A camera on a quadcopter has a lens and filter of 184 g hanging on its bayonet. Support the lens from the plate below, so that a hard landing does not load the mount.

- The lens barrel is 52 mm across at this point. Its axis is 41.7 mm above the plate and parallel to it.
- Self-adhesive foam, 3 mm thick and squeezed to 2 mm, goes between barrel and support.
- Two M3 x 8 screws come up through the 4 mm plate, 15 mm apart across the lens.
- The barrel is smooth over only 17 mm of its length.
- Landing load: 18 N downward.
- The lens lifts out upward with the camera.
- Outdoors; 40 a year.

A simple open saddle is enough, because the load is downward and the lens must lift out. The block is 34 mm wide, 10 mm long and 19 mm high, short enough for the smooth part of the barrel.

Its hollow has a radius of 28 mm: 26 mm for the barrel plus 2 mm for the squeezed foam. The foam takes up small height errors, so the support does not push the lens off its axis. At its lowest the saddle is still 13.7 mm thick.

The screws reach 4 mm above the plate, which matches two 4 mm threaded inserts melted into holes 6 mm deep. PA12 powder printing suits a small block with a curved seat, and it is light.

CAD program (OpenSCAD, mm):

```openscad
// Lens support.

$fn = 96;

SIDES = [1, -1];
FOAM_SET = 2;
SUPPORT_SCREW_X = 7.5;
TRAY_T = 4;
TRAY_Z = 10;
TRAY_TOP = TRAY_Z + TRAY_T;
RISER_T = 8;
CAMERA_PAD_T = 1;
SUPPORT_W = 34;
SUPPORT_L = 10;
SUPPORT_H = 19;
SUPPORT_R = 1;
INSERT_D = 4;
INSERT_L = 4;
CAMERA_H = 65.4;
CAMERA_Z = TRAY_TOP + RISER_T + CAMERA_PAD_T;
AXIS_Z = CAMERA_Z + CAMERA_H / 2;
LENS_D = 52;
eps = 0.01;

module rounded_rectangle(w, l, r) {
    offset(r = r)
        square([w - 2 * r, l - 2 * r], center = true);
}

module support() {
    difference() {
        linear_extrude(SUPPORT_H)
            rounded_rectangle(SUPPORT_W, SUPPORT_L, SUPPORT_R);

        // Lens cradle
        translate([0, 0, AXIS_Z - TRAY_TOP])
            rotate([90, 0, 0])
                cylinder(r = LENS_D / 2 + FOAM_SET, h = SUPPORT_L + 2 * eps, center = true, $fn = 360);

        // Insert holes
        for (a = SIDES)
            translate([a * SUPPORT_SCREW_X, 0, -eps])
                cylinder(d = INSERT_D, h = INSERT_L + 2 + eps);
    }
}

support();
```
